Near its foot, a stacker's mast is tied to an upright bulkhead by this piece. Take the bulkhead's rear face and the truck's centreline as datum, with heights from the floor. The mast's uprights are steel channels, open towards each other, with their backs 275 mm from the centreline and flanges 50.8 mm wide; the front flanges' faces stand 69.15 mm behind the bulkhead. The bulkhead has M12 threads 210 mm either side of the centreline, at heights of 160, 190 and 220 mm. Keep between 115 and 330 mm in height, and leave the middle open for a 73 mm cylinder whose front is 76 mm behind the bulkhead. At full load the mast presses towards the bulkhead with 6.4 kN a side. One is needed per truck, 200 a year.

Two uprights have to meet one flat face 69 mm away, with the space between them open. A U folded from a single 9.5 mm plate does that: its back lies on the bulkhead, and its arms run to the front flanges and are welded there. One piece also holds the uprights at their distance, which two separate brackets wouldn't.

The outside width is 516 mm, so each arm lands well within its flange. The height of 100 mm takes the three bolts a side with 20 mm to each edge; their holes are 13.5 mm and are drilled after welding, so that they suit the bulkhead.

The push comes down an arm 22 mm outside the point where the bend meets the bulkhead. That gives 6.4 kN x 22 mm = 0.14 kNm, or about 92 MPa in the plate. S355 takes it easily. The inside bend radius of 17 mm is tight for S355 of this thickness, so a trial fold must show that it doesn't crack.

The model, in FreeCAD:

```python
"""Mast tie. The bulkhead's rear face is at x = -279.3, and +x points away from it to the mast; y = 0 is the truck's centreline, and z = 0 is the tie's underside, 140 mm above the floor."""

import FreeCAD as App
import Part
from FreeCAD import Vector

T10 = 9.53
T13 = 12.7
CLEAR = {3: 3.4, 4: 4.5, 5: 5.5, 6: 6.6, 8: 9, 10: 11, 12: 13.5, 16: 17.5}
BAY_REAR = -292
REAR_FACE = BAY_REAR + T13
MAST_X = -153
CHANNEL = (114.3, 50.8, 12.7)
MAST_FRONT = MAST_X - CHANNEL[0] / 2
TIE_Y = 258
TIE_R = 17
TIE_H = 100
MAST_BOLT_Y = 210
LOWER_BOLTS = [(y, TIE_H - 20 - 30 * k) for y in (-MAST_BOLT_Y, MAST_BOLT_Y) for k in range(3)]


def block(x, half_width, r):
    """A block from x towards the mast, with its two upright edges at x rounded."""
    box = Part.makeBox(MAST_FRONT - REAR_FACE, 2 * half_width, TIE_H, Vector(x, -half_width, 0))
    edges = [e for e in box.Edges
             if abs(e.CenterOfMass.x - x) < 1e-3 and abs(e.CenterOfMass.z - TIE_H / 2) < 1e-3]
    return box.makeFillet(r, edges)


# The inside block runs out past the open ends of the tie
tie = block(REAR_FACE, TIE_Y, TIE_R + T10).cut(block(REAR_FACE + T10, TIE_Y - T10, TIE_R))

holes = [Part.makeCylinder(CLEAR[12] / 2, T10 + 2, Vector(REAR_FACE - 1, y, z), Vector(1, 0, 0))
         for y, z in LOWER_BOLTS]
tie = tie.cut(holes)

result = tie.removeSplitter()
Part.show(result)
```
